- Brings a cable into the side of a motor and turns its cores through 90°. The same part serves a 7 mm cable with four 2 mm cores and a 6.3 mm cable with fifteen thin ones.
- Datum: centre of a 10.5 wire hole in a flat seat. Four M2 tapped holes at ±7.25 along the motor and ±7.5 across.
- The cable leaves forward, parallel to the seat. A nut, M12 x 1 and 14.5 across, presses a rubber sleeve onto it. The nut has 6.5 of full thread and must clear the seat.
- A plastic bush stands 3.5 high round the wire hole, 11.2 across at its foot.
- Room: 10 behind the datum, 17 above the seat.
- 40 N pull on the cable; lint and dust outside; about 97 °C.
- 40,000 a year.

Four M2 screws and a tightened gland load this small part all its life. Plastic would creep under them at 97 °C, so it is die-cast in A380.

The neck's axis is 7.5 above the seat, which leaves 0.25 under the nut. The neck is threaded for 5.2, inside the nut's 6.5. Its 7.5 bore passes either cable and opens to a 9 mm seat, 3.5 deep, for the sleeve. A solid saddle below the neck's root carries it down to the base.

The box is 18.5 long and 19 wide at its base, and 14 high. Its inner room is 11.4 across at the foot and 12 deep, so the cores can turn, and its 3° taper keeps the bush in place. The corners are cut down to a 3 mm base for the screw heads. A groove 0.75 deep takes a 1 mm O-ring round the wire hole, squeezed by a quarter.

CAD program (CadQuery, mm):

```python
"""Outlet box."""

import math
import cadquery as cq

DRAFT = 1.5
CORE_DRAFT = 3
LEAD, LEAD_L, BREAK = 0.4, 1, 0.3  # lead-in of a seat, across and along; a broken edge
CLEARANCE = {2: 2.4, 3: 3.4, 5: 5.5}
SMALL_SCREW = 2
BOX_L, BOX_W, BOX_H, BOX_BASE, BOX_CHAMFER, BOX_R = 18.5, 19, 14, 3, 1.8, 1
BODY_L, BODY_W, BODY_FROM = 16.3, 16.4, 0.5  # the box's body on its base
BOX_SCREW_X, BOX_SCREW_Y, BOX_SCALLOP_R = 7.25, 7.5, 2.2
BOX_PANEL, BOX_PANEL_X = (2.4, 8, 0.3), 3
BOX_ROOM_D, BOX_ROOF, BOX_CORD, BOX_RING_D, BOX_GROOVE_W, BOX_GROOVE_DEPTH = 11.4, 2, 1, 13, 1.35, 0.75
GLAND, GLAND_H, GLAND_NECK_D, GLAND_NECK_L, GLAND_THREAD_L, SADDLE_W = 12, 7.5, 10, 1.5, 5.2, 10.2
GLAND_BORE, GLAND_BORE_END, GLAND_SEAT_D, GLAND_SEAT_L = 7.5, 3, 9, 3.5
GLAND_TIP = BOX_L / 2 + GLAND_NECK_L + GLAND_THREAD_L


def tan(degrees):
    return math.tan(math.radians(degrees))


def four(x, y):
    """A point and its mirror images in both axes."""
    return [(x, y), (-x, y), (-x, -y), (x, -y)]


BOX_HOLES = four(BOX_SCREW_X, BOX_SCREW_Y)


def rounded(length, width, radius):
    """A rectangle with rounded corners."""
    return cq.Sketch().rect(length, width).vertices().fillet(radius)


def level(z):
    return cq.Workplane("XY", origin=(0, 0, z))


def corner_reliefs(x, y, radius, z):
    """Room for four screw heads, open toward the corners."""
    return (
        level(z)
        .pushPoints(four(x - radius + BOX_L / 2, y - radius + BOX_L / 2))
        .placeSketch(rounded(BOX_L, BOX_L, radius))
        .extrude(BOX_H, taper=-DRAFT)
    )


GLAND_SEAT = [(GLAND_SEAT_D / 2 + BREAK, GLAND_TIP), (GLAND_SEAT_D / 2, GLAND_TIP - LEAD_L), (GLAND_SEAT_D / 2, GLAND_TIP - GLAND_SEAT_L)]
BOX_GROOVE = (BOX_RING_D + BOX_CORD - BOX_GROOVE_W, BOX_RING_D + BOX_CORD + BOX_GROOVE_W)


def box_room():
    """The room in which the cores turn."""
    return (
        level(0)
        .circle(BOX_ROOM_D / 2)
        .extrude(BOX_H - BOX_ROOF, taper=CORE_DRAFT)
        .faces(">Z")
        .edges()
        .fillet(BOX_R)
    )


def along_neck(contour):
    """The body within a contour, about the axis of the neck."""
    points = [(0, contour[0][1]), *contour, (0, contour[-1][1])]
    return (
        cq.Workplane("XZ", origin=(0, 0, GLAND_H))
        .polyline([(-along, radius) for radius, along in points])
        .close()
        .revolve(360, (0, 0), (1, 0))
    )


def box_casting():
    """The outlet box as it leaves the die. It is of metal, as plastic would creep under its four small screws."""
    thread_from = BOX_L / 2 + GLAND_NECK_L
    neck = [(GLAND_NECK_D / 2, 0), (GLAND_NECK_D / 2, thread_from - LEAD), (GLAND / 2, thread_from + LEAD), (GLAND / 2, GLAND_TIP - LEAD), (GLAND / 2 - LEAD, GLAND_TIP)]
    saddle = [(-BOX_L / 2, 0), (-BOX_L / 4, 0), (-BOX_L / 4, GLAND_H), (-BOX_L / 2 - GLAND_H * tan(DRAFT), GLAND_H)]  # it carries the neck
    body = (
        level(BOX_BASE)
        .center(BODY_FROM - BOX_L / 2 + BODY_L / 2, 0)
        .rect(BODY_L, BODY_W)
        .extrude(BOX_H - BOX_BASE, taper=DRAFT)
        .faces(">Z")
        .edges("not <X")
        .chamfer(BOX_CHAMFER)
        .cut(corner_reliefs(BOX_SCREW_X, BOX_SCREW_Y, BOX_SCALLOP_R, BOX_BASE))
    )
    base = level(0).placeSketch(rounded(BOX_L, BOX_W, BOX_R)).extrude(BOX_BASE, taper=DRAFT)
    carrier = cq.Workplane("XZ").polyline(saddle).close().extrude(SADDLE_W / 2, both=True)
    panel = (
        level(BOX_H)
        .center(BOX_PANEL_X, 0)
        .rect(*BOX_PANEL[:2])
        .extrude(-BOX_PANEL[2], taper=5 * CORE_DRAFT)
    )
    return body.union(base).union(carrier).union(along_neck(neck)).cut(panel).cut(box_room())


groove = level(0).circle(BOX_GROOVE[1] / 2).circle(BOX_GROOVE[0] / 2).extrude(BOX_GROOVE_DEPTH)
screw_holes = level(0).pushPoints(BOX_HOLES).circle(CLEARANCE[SMALL_SCREW] / 2).extrude(BOX_BASE)

result = (
    box_casting()
    .cut(along_neck([(GLAND_BORE / 2, GLAND_BORE_END), (GLAND_BORE / 2, GLAND_TIP)]))
    .cut(along_neck(GLAND_SEAT))
    .cut(groove)
    .cut(screw_holes)
)
```
